In a small robot's frame, a lengthwise rail meets an upright arch plate at a right angle. This part holds the two together in the inner corner; there are two such corners on a vehicle, so two are made a year.

Datum: the corner line between the rail's side and the arch's face, at the rail's mid-height.
- The rail is 20 mm high, with a 6 mm T-slot for M5 nuts along its mid-height.
- The arch has an M4 bolt 18 mm from the rail's side, at mid-height, with its head on this part.
- A drive belt loads each corner with 200 N upright, acting 18 mm beyond the arch's near face, which is 3.6 N m.
- A deck lies 10 mm above mid-height. The washer of an adjustable screw can rise to 10 mm below mid-height.

A right angle with one screw in each leg is an extruded section, so I saw it from 25 × 25 × 4 angle in 6063-T6 and drill two holes.

The moment of 3.6 N m tips the rail's end about its edge, 10 mm from the bolt, and so pulls the bolt with 360 N. The bolt is 14 mm from the inside of the corner, which gives 5.0 N m there. Over a section of 18 × 4² / 6 = 48 mm³ that is 105 MPa, and 6063-T6 yields at about 170 or more.

The length of 18 mm along the corner leaves 1 mm to the deck above and 1 mm to the washer below at its highest setting. The M4 hole is 4.5 mm and sits 18 mm out, as the arch asks. The M5 hole is 5.5 mm, 16 mm from the arch; the rail's slot lets its nut stand anywhere.

CAD program (build123d, mm):

```python
"""Corner bracket. Angle between a rail's inner side and the front arch"""

from build123d import *

CLEAR = {3: 3.4, 4: 4.5, 5: 5.5}
COVER_BOLT = (14, 116)
RAIL = 20
RAIL_X = 42
CORNER_LEG, CORNER_T, CORNER_H, CORNER_HOLE = 25, 4, 18, 16
X, Y, Z = Vector(1, 0, 0), Vector(0, 1, 0), Vector(0, 0, 1)
BELOW = (Align.CENTER, Align.CENTER, Align.MAX)


def at(origin, z=Z, x=None):
    """A place whose z axis points along z."""
    return Location(Plane(origin, x_dir=x, z_dir=z))


def hole(places, d, depth, lead_in=0):
    """A hole into the face at each place."""
    with Locations(*places):
        Cylinder(d / 2, depth, align=BELOW, mode=Mode.SUBTRACT)
        if lead_in:
            Cone(d / 2, d / 2 + lead_in, lead_in, align=BELOW, mode=Mode.SUBTRACT)


def angle(leg_x, leg_y, wall, height):
    Box(leg_x, wall, height, align=(Align.MIN, Align.MIN, Align.CENTER))
    Box(wall, leg_y, height, align=(Align.MIN, Align.MIN, Align.CENTER))


CORNER_BOLT = RAIL_X - RAIL / 2 - COVER_BOLT[0]

with BuildPart() as part:
    angle(CORNER_LEG, CORNER_LEG, CORNER_T, CORNER_H)
    hole([at((CORNER_BOLT, CORNER_T, 0), Y)], CLEAR[4], CORNER_T)
    hole([at((CORNER_T, CORNER_HOLE, 0), X)], CLEAR[5], CORNER_T)

result = part.part
```
